Chips drop off a conveyor belt inside a hood and fall through its open underside into a bin. The hood's front is open too, and this cover shuts it. Depths count from the hood's front edge, heights from the casing's underside.

- The hood is 3 mm sheet, 451 mm wide outside, with its top at 200 mm. Its edges are cut square.
- Threads: M5, two in each side wall, 8 mm behind the edge, 28 and 180 mm high, reached from outside.
- Between 50 and 90 mm high each side wall has an open slot that starts at the edge; the head shaft is drawn out through it. The belt comes out at the front as well, so the cover must come off, but only with a tool.
- Close the front from the top down to 20 mm or lower. The bin's rim passes 40 mm below the underside.
- Up to 19 mm is free before the edge.
- Tumbling chips and emulsion touch the inside.
- 200 a year.

This is a light guard that comes off for service, and its threads are in the hood's sides. So the cover is a shallow tray: a flat front with a flange folded back along each side, laser-cut from 1.5 mm S235 and painted. It weighs about 1.1 kg, which one person holds easily while driving the screws.

The flanges stand 451.6 mm apart inside, 0.3 mm clear of the hood on each side, so the cover slides on and the screws draw them in. They lap 17 mm over the side walls and carry two 5.5 mm holes each, above and below the shaft's slots.

The front stands 1.5 mm off the hood's edges. Each bend, with its 1.5 mm inside radius, then ends level with those edges, and their square corners don't ride up on it.

The cover reaches from 15 to 200 mm high and leaves the outlet below it free.

The model, in build123d:

```python
"""End cover. Shuts the hood's end, with a flange round each side. Origin: middle of the cover's outer face, at the height of the casing's underside;
y points into the hood, whose front edge lies at y = 3."""

import math
from build123d import *

CLEAR = {4: 4.5, 5: 5.5, 6: 6.6, 8: 9, 10: 11, 12: 13.5}  # clearance holes
WIDTH = 451
COVER_H = 200
LIGHT = 1.5
SIDE_X = WIDTH / 2
END_Z, END_FLANGE, END_SCREWS = 15, 20, ((11, 28), (11, 180))
END_X = SIDE_X + 0.3 + LIGHT


def polar(centre, radius, degrees):
    return (centre[0] + radius * math.cos(math.radians(degrees)), centre[1] + radius * math.sin(math.radians(degrees)))


def heading(a, b):
    return math.degrees(math.atan2(b[1] - a[1], b[0] - a[0]))


def wrapped(degrees):
    return (degrees + 180) % 360 - 180


def arc(radius, degrees):
    """A leg of a course is (length, turn); a positive turn goes to the left."""
    return (radius * math.radians(abs(degrees)), degrees)


def follow(start, way, legs, distance):
    """Point and heading at a distance along a course, which runs straight on beyond its ends."""
    for length, turn in legs:
        if distance <= 0:
            break
        part = min(distance, length)
        swing = turn * part / length
        chord = 2 * part / math.radians(swing) * math.sin(math.radians(swing / 2)) if swing else part
        start, way, distance = polar(start, chord, way + swing / 2), way + swing, distance - part
    return polar(start, distance, way), way


def strip(start, way, legs, t):
    """Section of a sheet whose middle follows a course."""
    with BuildSketch() as section:
        with BuildLine():
            Line(polar(start, t / 2, way + 90), polar(start, t / 2, way - 90))
            for leg in legs:
                stations = [follow(start, way, [leg], leg[0] * share) for share in (0, 0.5, 1)]
                for side in (90, -90):
                    a, m, b = (polar(point, t / 2, along + side) for point, along in stations)
                    ThreePointArc(a, m, b) if leg[1] else Line(a, b)
                start, way = stations[-1]
            Line(polar(start, t / 2, way + 90), polar(start, t / 2, way - 90))
        make_face()
    return section.sketch


def folded(points, t):
    """Section of a sheet whose middle runs through the points, bent on an inside radius of one thickness."""
    ways = [heading(a, b) for a, b in zip(points, points[1:])]
    turns = [0, *(wrapped(b - a) for a, b in zip(ways, ways[1:])), 0]
    setbacks = [1.5 * t * math.tan(math.radians(abs(turn) / 2)) for turn in turns]
    legs = []
    for k in range(len(ways)):
        legs += [(math.dist(points[k], points[k + 1]) - setbacks[k] - setbacks[k + 1], 0), arc(1.5 * t, turns[k + 1])]
    return strip(points[0], ways[0], legs[:-1], t)


def discs(d, *places):
    with BuildSketch() as outline:
        with Locations(*(places or [(0, 0)])):
            Circle(d / 2)
    return outline.sketch


def across(x=0.0):
    """The plane of (y, z) at that x."""
    return Plane.YZ.offset(x)


UP = (0, 0, 1)
CUT = Mode.SUBTRACT

x, y = END_X - LIGHT / 2, LIGHT / 2
with BuildPart() as part:
    extrude(Plane.XY.offset(END_Z) * folded([(-x, END_FLANGE), (-x, y), (x, y), (x, END_FLANGE)], LIGHT), COVER_H - END_Z, dir=UP)
    extrude(across() * discs(CLEAR[5], *END_SCREWS), END_X, both=True, mode=CUT)

result = part.part
```
